We need something to fill the first bay of a drone's left wing panel and support its 0.6 mm plastic skins, 100 a year. The bay runs from 229 to 300 mm left of the centreline.

From the axis of a 20 mm joiner tube that runs straight across the bay:
- leading edge: 132 mm ahead and 4 mm up at the inner end, 93 and 3 mm at the outer;
- chord 392 to 383 mm, 11% thick, pitched 3.3° nose up;
- spar, 20 mm tube: 36 mm aft at the inner end, 72 mm at the outer, about level;
- peg, 10 mm tube: 158 mm aft, 9.5 mm down, straight across;
- cables, 36 × 15 mm, about 49 mm behind the spar, 2 mm down.

The tubes are already in place, and the filler goes in from below. Cables are laid afterwards, also from below. The two skins meet at the leading edge and are glued there. Both skins must be kept from buckling. Keep it light; -30 to +40 °C.

A solid block would support the skins but carry foam where nothing needs it. I rout the core from rigid foam and slot it right through, leaving spanwise webs 6 mm thick along the chord, or 5.3 mm square across, as they are swept. There are five slots ahead of the spar and six behind.

Ahead of the spar the skin then spans about 22 mm. As a flat 0.6 mm sheet it buckles near 5 MPa, against about 0.14 MPa if it had to span the whole 71 mm bay from end to end, in line with the load. The slots stop 6 mm short of the ends, so the core stays in one piece, and their 7 mm corner radii suit a stout cutter.

The first 14 mm behind the leading edge is solid, to back the glued seam of the skins.

Grooves for spar, joiner and peg are open at the top, so the core can be pushed up over tubes that are already fixed. They have 0.3 mm of play, except that the peg's is 14 mm wide, to suit the same cutter. A wide groove in the underside cuts through the end walls and one web behind the spar, and takes the cables. The outline stands 0.16 mm inside the skins for glue.

Where the grooves cut the webs, the core alone would leave the lower skin spanning about 55 mm under the cables, and the upper skin up to 51 mm over the joiner and 55 mm over the peg. At 55 mm the sheet buckles near 0.9 MPa. The core can't bridge these gaps itself, as it has to pass the tubes on its way up, and the cables come in from below. So I ask the designer of the skins for four strips of the same foam, 6 mm wide along the chord, with their lengths measured straight across the bay, glued to the insides of the skins in line with the cut webs before the skins go on:
- upper skin, 11 mm high: two over the joiner, 35 mm long toward the inner end and 24 mm toward the outer, and one over the peg, 38 mm long;
- lower skin, 9 mm high: one under the cables, 66 mm long.

The ends of the upper three are slanted, to stay 1 mm clear of the grooves' walls. All four clear the tubes and the cables by 1 mm or more, and bring these spans back to 22 to 24 mm. Without them the core does not keep both skins from buckling.

Each strip is fixed to one skin only, so it works as a stiffener. The foam therefore needs a modulus of at least 50 MPa, as PVC foam of 60 kg/m³ has. A strip is then at least 25 times as stiff along the span as the bare 55 mm of skin, and about 20 times is enough to make the sheet buckle beside the strip, not with it.

The core runs back to 94% of the chord, where it is still 7 mm thick. If it ended at 82%, both skins would span about 70 mm behind it to the trailing edge, and buckle near 0.5 MPa. At 94% they span about 23 mm there. The widest span left is 24 mm, at the slots behind the spar, and buckles above 4 MPa.

CAD program (CadQuery, mm):

```python
"""Left seam core.

x runs aft from the drone's nose, y to the right from its centreline (so this core lies at negative y), and z up from the chord plane, which lies flat here.
The joiner's axis is at x = 460.3, and at z = 3.8 at the inner end and 2.5 at the outer.
"""

import math
import cadquery as cq

BOND, EDGE_BOND = 0.2, 0.16  # glue lines: on faces, and between the wing skins' edges
BODY_R = 68
APEX_X, SWEEP, ROOT_CHORD, TAPER = 199.5, 0.56, 422.5, 0.1315  # sweep and taper in mm a mm of span
WING_Z, INCIDENCE, DIHEDRAL = 55, 3.3, 1.05
FOIL = {1: (0.177, 0, 0.075), -1: (0.14, -0.15, 0.095)}  # shape terms of the upper and the lower side
REFLEX = (0.125, 0.09)  # shape terms of the reflex, which grows from the seam to the tip and trims the wing with its elevons neutral
SEAM_Y = 211
SEAM_GAP = 0.6
TIP_Y = 1404.5
PANEL_RIB_Y = (SEAM_Y + SEAM_GAP / 2, 300, 385)
SPAR_SHARE = 0.43
SPAR_D = 20
SPAR_Y = (206, 1382)
CORE_SLOTS = (5, 6)  # ahead of the spar and behind it
CORE_WEB, CORE_NOSE, CORE_SHARE, CORE_FILLET, CORE_PLAY = 6, 14, 0.94, 7, 0.3  # the solid nose backs the seam of the leading edge
CABLE_WAY = 0.555
CABLE_SLOT = (36, 15)
JOINER_AT = (460, 36.5)
JOINER_D = 20
PEG_AT = (618, 27)
PEG_D = 10
LOCK_BLOCK = (22, 16, 13)
CORE_Y = (SEAM_Y + LOCK_BLOCK[1] + 2, PANEL_RIB_Y[1])
CORE_ENDS = (CORE_Y[0] + BOND, CORE_Y[1] - BOND)
WING = (cq.Location((0, 0, WING_Z)) * cq.Location((0, 0, 0), (0, 1, 0), INCIDENCE)
        * cq.Location((0, 0, 0), (1, 0, 0), DIHEDRAL))
TO_WING = WING.inverse


def about(middle, width):
    return middle - width / 2, middle + width / 2


def leading_edge(y):
    return APEX_X + SWEEP * y


def chord(y):
    return ROOT_CHORD - TAPER * y


def foil(y, share, face):
    """A point on the inside of the upper (1) or lower (-1) skin."""
    (a, b, c), outboard = FOIL[face], max(y - SEAM_Y, 0) / (TIP_Y - SEAM_Y)
    terms = face * chord(y) * (a + b * share + c * share ** 2) - outboard * chord(TIP_Y) * (REFLEX[0] * share + REFLEX[1] * share ** 2)
    return cq.Vector(leading_edge(y) + share * chord(y), y, math.sqrt(share) * (1 - share) * terms + face * EDGE_BOND / 2)


def camber(y, share):
    return (foil(y, share, 1) + foil(y, share, -1)) * 0.5


def skin_point(y, t, face):
    """The point a glue line inside the foil, at the root t of the chord's share."""
    point = foil(y, t * t, face)
    run = foil(y, (t + 1e-5) ** 2, face) - point
    normal = cq.Vector(-run.z * face, 0, run.x * face).normalized() if t else cq.Vector(-1, 0, 0)
    return point - normal * EDGE_BOND


def foil_curve(y, face):
    last, steps = 1 - EDGE_BOND * 6 / chord(y), 14  # what lies inside the skins ends short of the trailing edge
    at = lambda k: skin_point(y, last * k / steps, face)
    ends = [(at(0.01) - at(0)) * 100, (at(steps) - at(steps - 0.01)) * 100]
    return cq.Edge.makeSpline([at(k) for k in range(steps + 1)], tangents=ends, parameters=list(range(steps + 1)), scale=False)


def wing_section(y):
    upper, lower = foil_curve(y, 1), foil_curve(y, -1)
    return cq.Wire.assembleEdges([
        upper,
        cq.Edge.makeLine(upper.endPoint(), lower.endPoint()),
        lower,
        cq.Edge.makeLine(lower.startPoint(), upper.startPoint()),
    ])


def wing_body(start, end):
    return cq.Workplane(obj=cq.Solid.makeLoft([wing_section(y) for y in (start, end)], True))


def in_wing(x, y, z):
    return cq.Vector(*(TO_WING * cq.Location((x, y, z))).toTuple()[0])


SPAR_ENDS = [camber(y, SPAR_SHARE) for y in SPAR_Y]
SPAR_WAY = (SPAR_ENDS[1] - SPAR_ENDS[0]).normalized()


def core_rear(y):
    return camber(y, CORE_SHARE).x


def core_slot(y, behind, n):
    """Along the chord at y, the edges of the n-th slot ahead of the spar (behind 0) or behind it (1)."""
    spar, count = about(camber(y, SPAR_SHARE).x, (SPAR_D + 2 * CORE_PLAY) / SPAR_WAY.y), CORE_SLOTS[behind]
    start, stop = (spar[1], core_rear(y)) if behind else (leading_edge(y) + CORE_NOSE - CORE_WEB, spar[0])
    pitch = (stop - start - CORE_WEB) / count
    return start + CORE_WEB + n * pitch, start + (n + 1) * pitch


def core_band(edges, reach, z=0):
    """In plan, the band between two edges, which are given for each y. It reaches so far past the core's ends, or stops short of them."""
    inner, outer = CORE_ENDS[0] - reach, CORE_ENDS[1] + reach
    return (
        cq.Workplane("XY", origin=(0, 0, z))
        .polyline([(edges(inner)[0], inner), (edges(inner)[1], inner), (edges(outer)[1], outer), (edges(outer)[0], outer)])
        .close()
    )


def core():
    """Rigid foam between two ribs, slotted to leave spanwise webs that keep both skins from buckling"""
    outline = core_band(lambda y: (leading_edge(y) - 0.5, core_rear(y)), 0)
    part = wing_body(*CORE_Y).intersect(outline.extrude(BODY_R, both=True))

    for behind in (0, 1):
        for n in range(CORE_SLOTS[behind]):
            slot = core_band(lambda y: core_slot(y, behind, n), -CORE_WEB).extrude(BODY_R, both=True)
            part = part.cut(slot.edges("|Z").fillet(CORE_FILLET))

    # grooves in the lower side, for the wires, and in the upper side, for the tubes
    outer, reach = CORE_ENDS[1], 20
    wires = lambda y: (core_slot(y, 1, 0)[0], core_slot(y, 1, 1)[1])
    floor = round(camber(outer, CABLE_WAY).z + CABLE_SLOT[1] / 2)
    part = part.cut(core_band(wires, reach, floor).extrude(-BODY_R))

    tubes = [(lambda y: camber(y, SPAR_SHARE), SPAR_D, (SPAR_D + 2 * CORE_PLAY) / SPAR_WAY.y),
             (lambda y: in_wing(JOINER_AT[0], y, JOINER_AT[1]), JOINER_D, JOINER_D + 2 * CORE_PLAY),
             (lambda y: in_wing(PEG_AT[0], y, PEG_AT[1]), PEG_D, 2 * CORE_FILLET)]
    for axis, d, width in tubes:
        floor = round(axis(outer).z - d / 2 - CORE_PLAY, 1)
        part = part.cut(core_band(lambda y: about(axis(y).x, width), reach, floor).extrude(BODY_R))
    return part


piece = core()  # where the grooves cut its webs, foam strips on the skins take over

result = piece.mirror("XZ")
```
